- Closes an oil-filled brass tube in an overload trip, and is the magnetic pole that pulls in the armature.
- Datum: the tube's open end, on its axis; heights are positive outward.
- Tube: bore 7.2 mm, outside 8 mm, with an end flange 9.8 mm across and 0.4 mm thick. The oil must stay in for the breaker's life.
- Plunger: 7 mm in diameter. It must stop against iron at -3.7 mm.
- Armature: 11 mm wide, landing flat at +1.3 mm. At rest it stands 2.1 mm off at the axis.
- Yoke uprights, steel: nearest corners 10 mm from the axis. Flux that jumps to them is lost to the armature.
- An insulating sleeve round the tube ends at -1.0 mm.
- Heat comes from a 100 A coil just below.
- Three per breaker, 300,000 a year.

Lid and pole are one piece of iron, so the flux crosses no joint inside the pole. C10C is low in carbon, which suits the flux, and soft enough to be headed cold and then spun shut on the filled tube.

A plug 7.1 mm in diameter reaches 3.7 mm into the bore and stops the plunger there. When the plunger arrives, iron meets iron inside the coil and the pull on the armature rises.

The head is 11 mm across, as wide as the armature. Its 95 mm² face is about 2.5 times the plunger's 38 mm², which eases the flux across the air gap. It stays 4.5 mm from the uprights, about twice the armature's gap at rest; a wider head would leak more to them.

The rim closes 0.55 mm under the flange all round, on a bead of sealant. It ends 0.9 mm below the tube's end, 0.1 mm clear of the sleeve.

CAD program (build123d, mm):

```python
"""Pole cap. Its rim is spun under the tube's flange, on a bead of sealant."""

from build123d import *

CUT = Mode.SUBTRACT
DRAFT, PLAY = 0.5, 0.1
TUBE_D = 8
TUBE_T = 0.4
FLANGE_D = 9.8
CAP_D, CAP_T, SPIGOT = 11, 1.3, 3.7


def block(spots, w, l, z0, z1, mode=Mode.ADD, r=0, draft=DRAFT):
    """Drafted pads or pockets, w by l at z0 and narrower at z1; round where l is None."""
    with BuildSketch(*[Plane((x, y, z0), (1, 0, 0), (0, 0, z1 - z0)) for x, y in spots]) as plan:
        Circle(w / 2) if l is None else RectangleRounded(w, l, r) if r else Rectangle(w, l)
    extrude(plan.sketch.faces(), abs(z1 - z0), taper=draft, mode=mode)


def post(spots, d, z0, z1, mode=Mode.ADD, draft=DRAFT):
    block(spots, d, None, z0, z1, mode, draft=draft)


def bore(spots, d, z0, z1):
    post(spots, d, z0, z1, CUT, 0)


def stepped(z, *steps):
    """A round piece from z upward, in steps (diameter, length)."""
    with BuildPart() as piece:
        for d, length in steps:
            post([(0, 0)], d, z, z + length, draft=0)
            z += length
    return piece.part


blank = False

rim = TUBE_T + (1 if blank else 0.5)
with BuildPart() as cap:
    add(stepped(-rim, (CAP_D, rim + CAP_T)))
    bore([(0, 0)], FLANGE_D + PLAY * blank, 0, -rim if blank else -TUBE_T)
    bore([(0, 0)], FLANGE_D - 1.1, 0, -rim)
    add(stepped(-SPIGOT, (TUBE_D - 2 * TUBE_T - PLAY, SPIGOT)))

result = cap.part
```
